This part closes the right end of a bench instrument's folded case and is joined to it for good.

- The cover is 1.5 mm aluminium 5052 sheet and ends in a plane; the part's inner face meets that edge.
- Outline to follow, with y from the middle of the case's depth and z from the bench: underside z 8, back y 115, deck z 85, front shelf z 42. The nose is a half round of radius 17 that reaches y -115. A wall leaning back 15° meets the deck at y -18.
- Corner radii: 6.5 at the wall's foot, 8 at its top, 3 at the upper rear.
- It may add up to 4 mm to the case's width.
- Hands carry the 4.3 kg instrument by its ends: outer edges need a radius of at least 1.5 mm.
- The joint must disappear under the paint.
- 400 a year.

The outline belongs to the cover, so what I choose is the sheet, its thickness and the edge. I use 5052-H32, the same alloy as the cover, because the two are welded and then ground smooth.

The edge decides the thickness. I want a radius of 2 mm all round the outer face. In 1.5 mm sheet that radius doesn't fit. At 3 mm it leaves 1 mm of straight edge next to the cover, where the weld can be ground flush without touching the rounding. The part stays inside the 4 mm allowed.

The profile is routed from flat sheet, and a rounding cutter follows the same path for the edge. The lower rear corner isn't set by the cover's corners; I give it the same 3 mm as the upper one. There are no holes or flanges, since the weld does all the fastening.

The model, in build123d:

```python
"""Right side."""

from math import cos, radians, tan
from build123d import *

CASE_D = 230
FRONT, REAR = -CASE_D / 2, CASE_D / 2
UNDER, DECK, NOSE_R = 8, 85, 17
SHELF = UNDER + 2 * NOSE_R
BROW_Y, WALL_LEAN = -18, 15
KNEE_R, BROW_R, REAR_R = 6.5, 8, 3
SIDE_T = 3
SIDE_EDGE_R = 2


def wall_y(z, inset=0.0):
    return BROW_Y - (DECK - z) * tan(radians(WALL_LEAN)) + inset / cos(radians(WALL_LEAN))


def case_line(inset, start_y, end_z):
    """The case's profile from under the nose to the back, inset from its outside."""
    nose_y, low, high = FRONT + NOSE_R, UNDER + inset, SHELF - inset
    with BuildLine(mode=Mode.PRIVATE) as profile:
        Line((start_y, low), (nose_y, low))
        ThreePointArc((nose_y, low), (FRONT + inset, UNDER + NOSE_R), (nose_y, high))
        FilletPolyline((nose_y, high), (wall_y(high, inset), high), (wall_y(DECK - inset, inset), DECK - inset), (REAR - inset, DECK - inset), (REAR - inset, end_z),
                       radius=[KNEE_R + inset, BROW_R - inset, REAR_R - inset])
    return profile.line


way = 1

with BuildPart() as side:
    with BuildSketch(Plane.YZ):
        with BuildLine():
            add(case_line(0, REAR, UNDER))
        make_face()
        fillet(vertices().group_by(Axis.Y)[0].sort_by(Axis.X)[-1], REAR_R)
    extrude(amount=way * SIDE_T)
    fillet(faces().sort_by(Axis.X)[-1 if way > 0 else 0].edges(), SIDE_EDGE_R)

result = side.part
```
